- Stationary base round a rover arm's yaw axis. It holds the drive servo, a friction brake's spring and the end stop.
- Datum: deck top, z up on the yaw axis, y forward.
- Bearing sleeve: 34.95 mm, up to z = 21.5. Its 60 mm flange is 5.5 thick, with M4 screw heads on top at ±13, ±21.
- Deck: M4 screws at ±19, ±46.
- Turntable: underside at z = 24.5. A 4 mm peg at radius 34 reaches down to z = 19.5. It stands 50 degrees clockwise of the arm and must stop the arm at 95 degrees left and 175 right of forward.
- Friction ring under the turntable: 46 to 54 mm, 4 thick, two 6 mm keys to 59 across. Its wave spring gives 180 N at 5.5 mm.
- Servo 40 x 20: shaft at y = -50, ears on z = 11.5, body toward the rear.
- A guard stands on z = 11.5: 89 mm round, with a tail 29 wide to y = -90.
- Torque 11 N m at the stop. One a year.

A mill could cut shelf, spring groove, key slots and stop in two set-ups, from above and from below, but most of a thick block would go to chips for one piece a year. Sintered PA12 gives the shape without a tool, and only the 35 mm bore is machined, so that the housing sits true on the sleeve.

The body starts at z = 5.5, on the sleeve's flange, with a foot at each deck screw. It follows the guard's outline, and 6 mm of shelf holds the servo's screws.

The heights add up from the turntable: 24.5 less a 4 mm ring and 5.5 mm of spring puts the groove's floor at z = 15. The groove runs from 45 to 55 mm across, with two 6.4 mm slots that stop the ring from turning. That leaves the 6 mm keys 0.4 mm of play, because two sintered faces can each be 0.2 mm out: in 6.2 mm slots the keys could be 0.2 mm too tight, bind and keep the ring off the turntable. With both faces at their worst the 0.4 mm is just used up, so the slots are eased with a file if the ring doesn't slide freely.

The stop takes 11 N m / 34 mm = 324 N. The peg sweeps 270 degrees, so the lug can fill the 83 degrees left over. That spreads the blow over a broad root instead of a thin post.

The part in CadQuery (millimetres):

```python
"""Yaw housing."""

import math
import cadquery as cq

CLEAR = {3: 3.4, 4: 4.5, 5: 5.5, 6: 6.6}
PILOT = 2.3
LEAD_IN = 0.4
RAW_PLAY = 0.4  # between two faces left as sintered
SERVO_L = 40.4
SERVO_W = 20
SERVO_NOSE = 10.1
SERVO_MID = SERVO_NOSE - SERVO_L / 2
EAR_HOLES = [(SERVO_MID + x * 49.5 / 2, y * 5) for x in (-1, 1) for y in (-1, 1)]
SERVO_ROOM = ((SERVO_NOSE - SERVO_L - 0.3, SERVO_NOSE + 0.3), (-SERVO_W / 2 - 0.3, SERVO_W / 2 + 0.3))
YAW_SWING = (-175, 95)  # the arm's end positions, in degrees from forward; left is positive
HOUSING_BORE = 35
YAW_SLEEVE_Z = (-27.5, 21.5)
YAW_SLEEVE_SCREWS = [(x, y) for x in (-13, 13) for y in (-21, 21)]
HOUSING_D, HOUSING_H, HOUSING_FOOT = 45, YAW_SLEEVE_Z[1], 5.5
HOUSING_SCREWS = [(x, y) for x in (-19, 19) for y in (-46, 46)]
YAW_MODULE = 1
YAW_PINION = 20
YAW_WHEEL = 80
YAW_CENTRES = YAW_MODULE * (YAW_WHEEL + YAW_PINION) / 2
SHELF_Z, SHELF_W, SHELF_L = 11.5, 29, 90
YAW_EARS = [(y, x - YAW_CENTRES) for x, y in EAR_HOLES]
BARREL_D = 59
BARREL_Z = (SHELF_Z, 23.5)
GROOVE_D = 55
GROOVE_FLOOR = 15
RING_KEY = 6
WAVE_FITTED = 5.5
PEG_D = 4
PEG_R = 34
PEG_ANGLE = -50
TABLE_D = YAW_MODULE * (YAW_WHEEL + 2)
GUARD_WALL = 2
GUARD_D = TABLE_D + 3 + 2 * GUARD_WALL


def polar(r, degrees, centre=(0, 0)):
    return (centre[0] + r * math.cos(math.radians(degrees)), centre[1] + r * math.sin(math.radians(degrees)))


def level(z):
    return cq.Workplane("XY", origin=(0, 0, z))


def block(x, y, z):
    """A box between limits."""
    return cq.Workplane("XY", origin=(x[0], y[0], z[0])).box(x[1] - x[0], y[1] - y[0], z[1] - z[0], centered=False)


def holes(d, points, ends):
    return level(ends[0]).pushPoints(points).circle(d / 2).extrude(ends[1] - ends[0])


def belt(plane, a, b):
    """The outline of a belt laid round two circles (u, v, radius)."""
    way = math.degrees(math.atan2(b[1] - a[1], b[0] - a[0]))
    spread = math.degrees(math.acos((a[2] - b[2]) / math.dist(a[:2], b[:2])))
    return (
        plane.moveTo(*polar(a[2], way + spread, a))
        .threePointArc(polar(a[2], way + 180, a), polar(a[2], way - spread, a))
        .lineTo(*polar(b[2], way - spread, b))
        .threePointArc(polar(b[2], way, b), polar(b[2], way + spread, b))
        .close()
    )


peg = math.degrees(math.asin(PEG_D / 2 / PEG_R))
first, last = [90 + PEG_ANGLE + angle for angle in (YAW_SWING[1] + peg, YAW_SWING[0] + 360 - peg)]
servo = [u - YAW_CENTRES for u in SERVO_ROOM[0]]
case_h = SHELF_Z - HOUSING_FOOT
barrel_h = BARREL_Z[1] - BARREL_Z[0]

# round the turntable, with a tail for the servo
tail = block((-SHELF_W / 2, SHELF_W / 2), (-SHELF_L, 0), (HOUSING_FOOT, SHELF_Z)).edges("|Z").fillet(3)
housing = level(HOUSING_FOOT).circle(GUARD_D / 2).extrude(case_h).union(tail)
for x, y in HOUSING_SCREWS:
    housing = housing.union(belt(level(HOUSING_FOOT), (x, y, 5), (0.6 * x, 0.8 * y, 7)).extrude(case_h))
housing = housing.union(level(0).pushPoints(HOUSING_SCREWS).circle(5).extrude(HOUSING_FOOT))

lug = (
    level(BARREL_Z[0])
    .moveTo(0, 0)
    .lineTo(*polar(PEG_R + 4, first))
    .threePointArc(polar(PEG_R + 4, (first + last) / 2), polar(PEG_R + 4, last))
    .close()
    .extrude(barrel_h)
)
housing = housing.union(level(BARREL_Z[0]).circle(BARREL_D / 2).extrude(barrel_h)).union(lug)

groove = (
    cq.Workplane("XZ")
    .polyline([
        (HOUSING_D / 2, GROOVE_FLOOR),
        (GROOVE_D / 2, GROOVE_FLOOR),
        (GROOVE_D / 2, BARREL_Z[1]),
        (0, BARREL_Z[1]),
        (0, HOUSING_H),
        (HOUSING_D / 2, HOUSING_H),
    ])
    .close()
    .revolve(360, (0, 0, 0), (0, 1, 0))
)
key_y = (GROOVE_D / 2 - 1, BARREL_D / 2)
key_z = GROOVE_FLOOR + WAVE_FITTED - 1
keyways = (  # for the ring's keys
    level(key_z)
    .pushPoints([(0, side * sum(key_y) / 2) for side in (1, -1)])
    .rect(RING_KEY + RAW_PLAY, key_y[1] - key_y[0])
    .extrude(BARREL_Z[1] - key_z)
)
housing = housing.cut(groove).cut(keyways)

housing = (
    housing.cut(holes(HOUSING_BORE, [(0, 0)], (HOUSING_FOOT, HOUSING_H)))
    .edges("%CIRCLE")
    .filter(lambda e: abs(e.radius() - HOUSING_BORE / 2) < 1e-3)
    .chamfer(LEAD_IN)
)

result = (
    housing
    .cut(holes(9, YAW_SLEEVE_SCREWS, (HOUSING_FOOT, HOUSING_FOOT + 3)))  # over the heads of the sleeve's screws
    .cut(block(SERVO_ROOM[1], servo, (0, SHELF_Z)))
    .cut(block((-2.3, 2.3), (servo[1], servo[1] + 3), (0, SHELF_Z)))  # way of the servo's lead
    .cut(holes(PILOT, YAW_EARS, (HOUSING_FOOT, SHELF_Z)))
    .cut(holes(CLEAR[4], HOUSING_SCREWS, (0, SHELF_Z)))
)
```
